A rotor brake's caliper has to be carried beside the input shaft of a helicopter gearbox. Datum: the shaft's axis on the rear face of the bearing housing's flange; x to starboard, z up.

The flange has M10 bolts at x 64, z ±64, which can also hold this part. Behind the flange the housing continues as a neck of 62 mm radius. The caliper's foot must lie 8 mm behind the flange face, so that the pads centre on the disc. It takes two M8 screws at x 118, z ±25, with 8 mm of screw left below the foot. The disc runs 87 mm behind the flange face.

Braking drags the pads up or down with up to 1 kN at 90 mm radius. Warm, oily surroundings. Five a year.

Everything it joins lies in two parallel planes 8 mm apart, so a flat 8 mm plate does the job. It is laser cut from 6061-T6, then drilled and tapped. No bend or machined face is needed.

The plate is a C that reaches round the housing's neck and stays 10 mm clear of it. Two 11 mm holes share the flange's M10 bolts. The caliper's two M8 threads go straight into the plate and use its full thickness.

The drag acts about 83 mm from the plate's middle, so it twists the plate with 83 N m. The M10 bolts are 128 mm apart and answer with 650 N each. At a caliper screw the plate is 62 mm wide, less the 8 mm hole: 25.3 N m / 576 mm³ = 44 MPa, well within the alloy. Corners have a 6 mm radius.

The model, in build123d:

```python
"""Caliper bracket, drawn flat on the flange's face: x to starboard, y up, z to the rear."""

import math
from build123d import *

QUILL_BOLT = 64
CALIPER_BOLTS = ((118, 25), (118, -25))
CUT = Mode.SUBTRACT
X, Y, Z = Vector(1, 0, 0), Vector(0, 1, 0), Vector(0, 0, 1)


def facing(at, way, across=None):
    """A place at a point, with its z along way."""
    way = Vector(way).normalized()
    across = Vector(across) if across else X if abs(way.X) < 0.9 else Y
    return Location(Plane(Vector(at), x_dir=across - way * across.dot(way), z_dir=way))


def outline(points, radius=0.0):
    """A flat face through corners (u, v) or (u, v, radius)."""
    edges, path = [], []
    for before, here, after in zip(points[-1:] + points[:-1], points, points[1:] + points[:1]):
        r, p = here[2] if len(here) > 2 else radius, Vector(*here[:2])
        a, b = (Vector(*before[:2]) - p).normalized(), (Vector(*after[:2]) - p).normalized()
        half = math.radians(a.get_angle(b)) / 2
        path.append((p + a * (r / math.tan(half)), p + (a + b).normalized() * (r / math.sin(half) - r), p + b * (r / math.tan(half))) if r else (p,))
    for this, following in zip(path, path[1:] + path[:1]):
        if len(this) == 3:
            edges.append(Edge.make_three_point_arc(*this))
        if (this[-1] - following[0]).length > 1e-6:
            edges.append(Edge.make_line(this[-1], following[0]))
    return Face(Wire(edges))


def rod(d, start, end):
    start, end = Vector(start), Vector(end)
    return Solid.make_cylinder(d / 2, (end - start).length, Plane(facing(start, end - start)))


def drill(d, places, way, depth):
    """Holes from each of the places into the piece."""
    add([rod(d, Vector(at), Vector(at) + Vector(way) * depth) for at in places], mode=CUT)


def plate(points, thickness, holes=(), radius=0.0):
    """A flat piece on z = 0, with holes (x, y, diameter)."""
    with BuildPart() as piece:
        extrude(outline(list(points), radius), thickness, dir=Z)
        for x, y, d in holes:
            drill(d, [(x, y, 0)], Z, thickness)
    return piece.part


QUILL_BOLTS = [(x, z) for x in (QUILL_BOLT, -QUILL_BOLT) for z in (QUILL_BOLT, -QUILL_BOLT)]

corners = [(50, 82), (50, 52), (72, 30), (72, -30), (50, -52), (50, -82), (90, -82), (134, -38), (134, 38), (90, 82)]

result = plate(corners, 8, [(x, z, 11) for x, z in QUILL_BOLTS if x > 0] + [(x, z, 8) for x, z in CALIPER_BOLTS], 6)
```
